On the drone's landing gear, 25 mm tubes meet at right angles in eight places, and one fitting should serve them all. One tube runs straight through. The other ends against the fitting, 17.5 from the first one's axis, and the two axes cross. The fitting is slid along the through tube and stays there for good. The ending tube must come out again for repair.

The worst place is a skid under a leg. There a hard landing, at twice the empty weight, bends the joint with 80 N m, in the plane of both tubes. At other places the ending tube is pulled with 565 N in flight. It lives in mud, rain and frost. We'll build 400 a year on ordinary mills, and the fitters have hand tools only.

One joint is permanent and the other isn't, so the two halves differ. The barrel, 52 long and 32 across, is bored 25.2 for glue. The socket above it is bored 25.15 and reaches 55 from the through tube's axis, with its floor at 17.5.

A slit socket is stiff all round and hard to squeeze shut. I free a band 16 wide at the mouth with a cross kerf, so one M4 screw closes it easily and then clamps. I expect it to hold about 3 kN, against the 565 N needed.

That kerf weakens the socket where landings bend it. It therefore stops short of the socket's axis, in an 8 mm round hole centred 7 from it, which leaves no sharp end. The ring that remains sees about 207 MPa at 80 N m, and 6061-T6 yields near 275. Milled from bar and anodised, it needs no special tooling.

The part in CadQuery (millimetres):

```python
"""Tube tee."""

import cadquery as cq

TUBE_D = 25
GLUE = 0.2
SLIP = 0.15  # on the diameter of the pinched socket
LEAD_IN = 0.5
CLEAR = {3: 3.4, 4: 4.5, 5: 5.5, 6: 6.6}
RING_WALL = 3
LUG_W = 18
LUG_H = 12
LUG_BOLT = 6
LUG_SEAT = 7
LUG_SPOT = 8
SLIT_SAW, SAW_CLEAR = 50, 7.5  # the saw's diameter, and how far its axis stays from the lug
TEE_L, TEE_D, TEE_FLAT, TEE_FLOOR, TEE_H, SOCKET_PINCH, SOCKET_ROOT = 52, 32, 16.5, 17.5, 55, 8, 5.2
SOCKET_BAND = 2 * SOCKET_PINCH
SOCKET_SLIT = 2
SOCKET_SAW_AT = 3
TEE_EYE_D, TEE_EYE_X, TEE_EYE_Z = 8, 7, TEE_H - SOCKET_BAND - 3  # a tee bends at every landing, so its kerf stops short of the middle, in a round cross hole


def bore(at, d, depth):
    """A flat-bottomed hole, toward -Y from the place."""
    return cq.Workplane("XZ", origin=at).circle(d / 2).extrude(depth)


def pinch_holes(x, z):
    """Spot face, clearance and M4 thread across a slit; the place lies in the slit, with +Y toward the head."""
    return (
        bore((x, 30, z), LUG_SPOT, 30 - LUG_SEAT)
        .union(bore((x, LUG_SEAT, z), CLEAR[4], LUG_SEAT))
        .union(bore((x, 0, z), 4, 30))
    )


def saw_slit(x, z, d, width):
    return bore((x, width / 2, z), d, width)


def socket_body(height, foot):
    lug = cq.Workplane("XY", origin=(0, 0, foot)).box(
        TUBE_D / 2 + LUG_H, LUG_W, height - foot, centered=(False, True, False)
    )
    return (
        cq.Workplane("XY", origin=(0, 0, foot))
        .circle(TUBE_D / 2 + RING_WALL)
        .extrude(height - foot)
        .union(lug)
        # the corners where the lug's straight flanks meet the ring
        .edges("|Z")
        .edges("<X")
        .fillet(SOCKET_ROOT)
    )


def socket_bore(height, floor):
    r = (TUBE_D + SLIP) / 2
    return (
        cq.Workplane("XZ")
        .polyline([(0, floor), (r, floor), (r, height - LEAD_IN), (r + LEAD_IN, height), (0, height)])
        .close()
        .revolve(360, (0, 0), (0, 1))
    )


def socket_notch(height, foot):
    """What is cut from the lug under the band."""
    return (
        cq.Workplane("XY")
        .box(TUBE_D, 2 * TUBE_D, height - SOCKET_BAND - foot - 1, centered=(False, True, False))
        .edges("|Y")
        .fillet(SOCKET_ROOT)
        .translate((TUBE_D / 2 + RING_WALL, 0, foot + 1))
    )


def socket_kerf(height, kerf_end):
    return (
        cq.Workplane("XY")
        .box(TUBE_D, 2 * TUBE_D, SOCKET_SLIT, centered=(False, True, False))
        .translate((kerf_end, 0, height - SOCKET_BAND - SOCKET_SLIT))
    )


tee = (
    cq.Workplane("YZ", origin=(-TEE_L / 2, 0, 0))
    .moveTo(-TEE_D / 2, 0)
    .threePointArc((0, -TEE_D / 2), (TEE_D / 2, 0))
    .lineTo(TEE_D / 2, TEE_FLAT)
    .lineTo(-TEE_D / 2, TEE_FLAT)
    .close()
    .moveTo(0, 0)
    .circle((TUBE_D + GLUE) / 2)
    .extrude(TEE_L)
    .faces("<X or >X")
    .edges("%CIRCLE")
    .edges(cq.selectors.RadiusNthSelector(0))
    .chamfer(LEAD_IN)
)

result = (
    tee.union(socket_body(TEE_H, TEE_FLAT))
    .cut(socket_bore(TEE_H, TEE_FLOOR))
    .cut(pinch_holes(TUBE_D / 2 + LUG_BOLT, TEE_H - SOCKET_PINCH))
    .cut(socket_kerf(TEE_H, TEE_EYE_X))
    .cut(socket_notch(TEE_H, TEE_FLAT))
    .cut(saw_slit(TUBE_D / 2 + LUG_H + SAW_CLEAR, TEE_H - SOCKET_SAW_AT, SLIT_SAW, SOCKET_SLIT))
    .cut(bore((TEE_EYE_X, TEE_D / 2, TEE_EYE_Z), TEE_EYE_D, TEE_D))
)
```
